A small control box is screwed to the front of a sorter. Its wiring room is open at the back, and this part closes it against the panel behind. x and z are measured from the middle of the box's knob shaft, seen from the front.

- Box outline: x from −71 to 15, z from −25 to 17, with its upper right corner cut off at 45° by 5.
- Wiring room: x from −49 to −3.5, z from −16 to 14.
- Knob shaft: 4.96 in diameter, turning freely.
- Two M3 screws pass from the box into the structure behind, at (−54, 9) and (−15, −21).
- A camera lead comes through the panel at (−43, −10), in a grommet whose lip is 9 in diameter and stands 1 proud of the panel.
- The box must sit flat.
- 60 a year.

This is a flat closing plate, clamped between two stiff parts, so it needs no strength of its own. The grommet's lip needs a hole, but it doesn't decide the thickness: it lies wholly within the open wiring room, so the box sits flat over it with any sheet. I take 1.5 mm, which stays flat when it is cut and handled.

I laser-cut it from 6061 and paint it. The outline follows the box, with its cut corner at upper right and 2 mm radii at the lower corners. An ear 10 wide stands out beyond the box at the left.

All four holes are plain. The lip gets 10 mm, the screws 3.4. The shaft gets 7, because it should run only in the box's own bore and never rub on a thin sheet edge. The usual 5.5 would leave 0.27 all round, while plate and box, both with 3.4 holes, can each shift 0.2 on their screws: 0.4 between them, and up to 0.7 at the shaft if they also turn against each other. The 7 leaves 1.02.

CAD program (CadQuery, mm):

```python
"""Box plate. x and z are the sorter's own: the knob shaft stands at x 23, z 251. The plate's back lies at y 12, and its front looks along -y."""

import cadquery as cq

CLEARANCE = {2: 2.4, 3: 3.4, 4: 4.5, 5: 5.5, 6: 6.6}
PANEL_FRONT, PANEL_Z, PANEL_HEIGHT = 12, 236, 32
PANEL_TOP = PANEL_Z + PANEL_HEIGHT
BOX_X, BOX_Z, BOX_CORNER, BOX_SHOULDER = (-48, 38), 226, 2, 5
PLATE_X, EAR_Z, PLATE_T = -58, 235, 1.5
EAR_CORNER = 1
SCREWS, KNOB, CAMERA_LEAD = [(-31, 260), (8, 230)], (23, 251), (-20, 241)
CRANK_ROOM = 7  # the knob on the front box raises the camera; its shaft runs in the box's bore, and has room in the plate
LEAD_GROMMET_ROOM = 10  # for the drop camera's lead

plate = (
    cq.Workplane("XZ", origin=(0, PANEL_FRONT, 0))
    .polyline([
        (PLATE_X, EAR_Z),
        (BOX_X[0], EAR_Z),
        (BOX_X[0], BOX_Z),
        (BOX_X[1], BOX_Z),
        (BOX_X[1], PANEL_TOP - BOX_SHOULDER),
        (BOX_X[1] - BOX_SHOULDER, PANEL_TOP),
        (PLATE_X, PANEL_TOP),
    ])
    .close()
    .pushPoints(SCREWS).circle(CLEARANCE[3] / 2)
    .pushPoints([KNOB]).circle(CRANK_ROOM / 2)
    .pushPoints([CAMERA_LEAD]).circle(LEAD_GROMMET_ROOM / 2)
    .extrude(PLATE_T)
)

# the ear's corners, then the box's lower ones
ear = cq.selectors.BoxSelector(
    (PLATE_X - 1, 0, EAR_Z - 1), (BOX_X[0] + 1, PANEL_FRONT + 1, PANEL_TOP + 1)
)
plate = plate.edges("|Y").edges(ear).fillet(EAR_CORNER)
plate = plate.edges("|Y").edges("<Z").fillet(BOX_CORNER)

result = plate
```
